This panel closes the top of a rolling tool cabinet and ties its two front posts together above the drawers. Sizes run from the body's front plane, its top surface and its centreline. The body is 533 mm wide and 406 mm deep.

- Side panels: top flanges reach 15 mm in from the outside, upper faces 0.8 mm below the top surface; their bends take up the outer 1.6 mm.
- Posts: 19 mm wide at each side, front faces 0.8 mm behind the front plane.
- Back panel: outer face 405.2 mm behind the front plane. The sides' rear flanges lie behind it and reach 15 mm in from the outside.
- Lock cylinder: 19 mm diameter, 16 mm across its upright flats, on the centreline, 18.5 mm down.
- Top drawer: begins 40 mm down.
- Load: 152 kg (1490 N) spread over the top, with two cross stiffeners below.
- Damp garage; 4,000 a year.

One sheet can be lid, front rail and rear flange together, so I fold it from 0.8 mm DC01, laser cut and bent on the brake, then powder coated after welding. The stiffeners carry the 152 kg, which leaves the sheet to span between them.

The lid is 529.8 mm wide and stops where the side flanges' bends begin, which leaves a flat lap of 13.4 mm for spot welds. The rail hangs 37 mm down, 3 mm clear of the top drawer, and laps each post by 17.4 mm. Its lower edge turns in 10 mm to stiffen it. That fold is 494 mm long, because the posts stand 495 mm apart. The 15 mm rear flange has the same length and so fits between the sides' flanges.

The lock's hole is 19.4 mm with 16.4 mm across the flats, so the cylinder still enters after coating and can't turn.

CAD program (FreeCAD, mm):

```python
"""Top. Caps the body: it lies on the sides' flanges, its rail laps over the posts and its rear flange over the back."""

import FreeCAD as App
import Part
from FreeCAD import Vector

W, D, H = 533, 406, 841
RAIL, POST = 37, 19
T = 0.8
LAP = 15  # flanges for spot welds
OPENING_W = W - 2 * POST
LIP = 10
RAIL_FOLD = OPENING_W / 2 - 0.5  # half the length of the rails' folds, which lie between the posts
LOCK_Z = H - RAIL / 2
LOCK_D = 19
LOCK_FLATS = 16


def folded(points, half_length, t=T):
    """Folded sheet along X that lies left of a line with square corners."""
    corners = [Vector(0, *p) for p in points]
    ways = [(b - a).normalize() for a, b in zip(corners, corners[1:])]
    left = [Vector(0, -way.z, way.y) * t for way in ways]
    inner = [p + a + b for p, a, b in zip(corners, [Vector()] + left, left + [Vector()])]
    profile = Part.Face(Part.makePolygon(corners + inner[::-1] + corners[:1]))
    sheet = profile.translated(Vector(-half_length, 0, 0)).extrude(Vector(2 * half_length, 0, 0))
    for line, radius in ((corners, 2 * t), (inner, t)):
        bends = [e for e in sheet.Edges if any(e.CenterOfMass.distanceToPoint(c) < 1e-4 for c in line[1:-1])]
        sheet = sheet.makeFillet(radius, bends)
    return sheet


top = folded([(D - 2 * T, 0), (0, 0), (0, 2 * T - RAIL)], W / 2 - 2 * T)
folds = [(D, -LAP), (D, 0), (0, 0), (0, -RAIL), (LIP, -RAIL)]
top = top.fuse(folded(folds, RAIL_FOLD)).removeSplitter()

lock_hole = Part.makeCylinder(LOCK_D / 2 + 0.2, T, Vector(0, 0, LOCK_Z - H), Vector(0, 1, 0))
flats_w = LOCK_FLATS + 0.4
lock_hole = lock_hole.common(Part.makeBox(flats_w, T, RAIL, Vector(-flats_w / 2, 0, LOCK_Z - H - RAIL / 2)))

result = top.cut(lock_hole).removeSplitter()
Part.show(result)
```
